- Job: cover the sloping control panel of a laboratory heater and let two controls and two lamps through.
- Datum: the point midway between the control shafts, on the panel's face.
- Panel: flat over 156 mm of width, from 26 mm below the datum to 35 mm above; the lower corners are rounded to about 17 mm.
- Controls: at 53 mm left and right. Each has a nut 10 mm across flats, tightened straight onto the panel, and a 30.5 mm knob over it.
- Lamps: 3 mm, at 26.5 mm left and right and 3 mm up. They sit below the surface, behind a clear strip that sticks to this part's back.
- Wiped daily with water or 70% ethanol.
- Yearly need: 20,000.

This is a flat cover that must stand alcohol, so it is polyester film, 0.3 mm thick with an adhesive back, cut on a steel-rule die.

It measures 152 × 54.5 mm. That leaves 2 mm of flat panel at each side and 2.5 mm below, so no edge runs onto a rounded corner and lifts. The lower corners have a 13 mm radius to follow the panel, the upper ones 5 mm.

The nuts must bear on the panel and not on film. They measure 11.5 mm over their corners, so the control holes are 14 mm, which leaves 1.2 mm all round, and the 30.5 mm knobs hide them. The lamp holes are 3.2 mm, just over the lamps' own size. The film round them gives the clear strip its bonding area.

The model, in FreeCAD:

```python
"""Overlay."""

import FreeCAD as App
import Part
from FreeCAD import Vector


def both_sides(*points):
    return [(side * x, y) for x, y in points for side in (-1, 1)]


KNOB_X = 53
LED_X = 26.5
LED_V = 3
LED_D = 3
OVERLAY = [(76.5, -23.5, 13), (74, 31, 5)]  # right half: across, up the panel, corner radius
OVERLAY_T = 0.3
OVERLAY_HOLE = 14


def outline(half, thickness):
    """A symmetrical plate from the rounded corners of its right half."""
    corners = [*half, *[(-x, y, r) for x, y, r in reversed(half)]]
    points = [Vector(x, y, 0) for x, y, _ in corners]
    face = Part.Face(Part.makePolygon(points + points[:1]))
    plate = face.extrude(Vector(0, 0, thickness))
    for x, y, r in corners:
        if r:
            middle = Vector(x, y, thickness / 2)
            edges = [e for e in plate.Edges if e.CenterOfMass.distanceToPoint(middle) < 0.001]
            plate = plate.makeFillet(r, edges)
    return plate


overlay = outline(OVERLAY, OVERLAY_T)
holes = [Part.makeCylinder(OVERLAY_HOLE / 2, OVERLAY_T, Vector(x, y, 0))
         for x, y in both_sides((KNOB_X, 0))]
holes += [Part.makeCylinder(LED_D / 2 + 0.1, OVERLAY_T, Vector(x, y, 0))
          for x, y in both_sides((LED_X, LED_V))]

result = overlay.cut(holes)
Part.show(result)
```
